Both rear legs of a walking robot bolt to one upright keel behind the body, one keel a year. Taking the hip axis as zero, the body's rear wall has an upright slot 16.1 mm wide and 2 mm deep, with its floor 42 mm ahead, two 5.5 mm holes 24 mm above and below, and a wire hole level with the axis. The leg mounts are discs 61.9 mm across, one on each side, and should sit as near the centre plane as strength allows; each has four M4 clearance holes on a 54 mm circle, the first 22.5° anticlockwise from the top as seen from the mount's own side, and sends a 2 mm lead inward through its centre. One foot may push up with 90 N, 430 mm to the side.

The slot sets the thickness: 16 mm. The foot's 39 Nm twists the full section next to the wall, 96 mm high and 16 mm thick, at only about 5 MPa, so the threads govern, and I mill it from 7075-T6.

- **Leg mounts:** a 62 mm recess, 3 mm deep, on each face centres the disc and takes its shear. It leaves a 10 mm web.
- **Threads:** because the two mounts are alike and face opposite ways, their screws fall at eight different places. Eight M4 threads go right through the web, four for each side, and no screws meet.
- **Height:** 96 mm leaves 17 mm of full thickness above and below the recesses.
- **Root:** two blind M5 threads, 11.5 mm deep, for the wall's screws.
- **Wiring:** both leads enter a 30 mm centre hole and run forward through a 7 mm bore inside the keel, out of reach of stones.

The tail end has a shallow slot and an M5 thread, and the top edge an M8 thread.

CAD program (CadQuery, mm):

```python
"""Rear keel, drawn lying on its side: the hip axis is z, the tail end points to +x and the top edge to +y."""

import math
import cadquery as cq

REAR_HIP_Y = 250
COARSE = {2: 0.4, 2.5: 0.45, 3: 0.5, 4: 0.7, 5: 0.8, 6: 1, 8: 1.25}

ADAPTER_D = 62
FRAME_CENTRE = 30
HULL_REAR = 210
KEEL_T, KEEL_POCKET, KEEL_HALF, KEEL_END, KEEL_SLOT, KEEL_TONGUE = 16, 3, 48, 40, (8, -42, 20, 4), 2
KEEL_SCREWS = 24  # either side of the middle of a keel's inner end
REAR_KEEL_ROOT = HULL_REAR - KEEL_TONGUE - REAR_HIP_Y
POINT_SLOPE = math.tan(math.radians(20))  # of a 140 degree drill

END_FACE = cq.Plane((KEEL_END, 0, 0), (0, 1, 0), (1, 0, 0))
TOP_EDGE = cq.Plane((0, KEEL_HALF, 0), (1, 0, 0), (0, 1, 0))
ROOT_FACE = cq.Plane((REAR_KEEL_ROOT, 0, 0), (0, 1, 0), (-1, 0, 0))


def tap_drill(d):
    return round((d - COARSE[d]) * 20 + 0.01) / 20


def tapped(face, at, d, depth):
    """A blind thread is drilled two pitches deeper than it is tapped."""
    core, floor = tap_drill(d), -depth - 2 * COARSE[d]
    bit = (
        cq.Workplane("XZ")
        .polyline([
            (0, 0),
            (d / 2, 0),
            (d / 2, -depth),
            (core / 2, -depth),
            (core / 2, floor),
            (0.01, floor - core / 2 * POINT_SLOPE),
            (0, floor - core / 2 * POINT_SLOPE),
        ])
        .close()
        .revolve(360, (0, 0), (0, 1))
        .val()
    )
    return cq.Workplane(face).pushPoints(at).eachpoint(lambda loc: bit.moved(loc), True)


# plate with its hip window, adapter pockets and frame screws
keel = (
    cq.Workplane("XY")
    .box(KEEL_END - REAR_KEEL_ROOT, 2 * KEEL_HALF, KEEL_T)
    .translate(((KEEL_END + REAR_KEEL_ROOT) / 2, 0, 0))
    .edges("|Z and >X")
    .fillet(3)
    .faces(">Z")
    .workplane(origin=(0, 0, 0))
    .cboreHole(FRAME_CENTRE, ADAPTER_D, KEEL_POCKET)
    .faces("<Z")
    .workplane(origin=(0, 0, 0))
    .circle(ADAPTER_D / 2)
    .cutBlind(-KEEL_POCKET)
)
frame_screws = cq.Workplane("XY").polarArray(27, 22.5, 360, 8).circle(4 / 2).extrude(KEEL_T, both=True)

# slot in the tail end
width, low, high, slot_depth = KEEL_SLOT
end_slot = cq.Workplane(END_FACE).center((low + high) / 2, 0).slot2D(high - low, width).extrude(-slot_depth)

# wire hole from the root into the hip window
wire_hole = cq.Workplane(ROOT_FACE).circle(7 / 2).extrude(-(-REAR_KEEL_ROOT - FRAME_CENTRE / 2 + 1))

result = (
    keel.cut(frame_screws)
    .cut(end_slot)
    .cut(tapped(END_FACE, [(32, 0)], 5, 10))
    .cut(tapped(TOP_EDGE, [(0, 0)], 8, 10))
    .cut(tapped(ROOT_FACE, [(s * KEEL_SCREWS, 0) for s in (1, -1)], 5, 11.5))
    .cut(wire_hole)
)
```
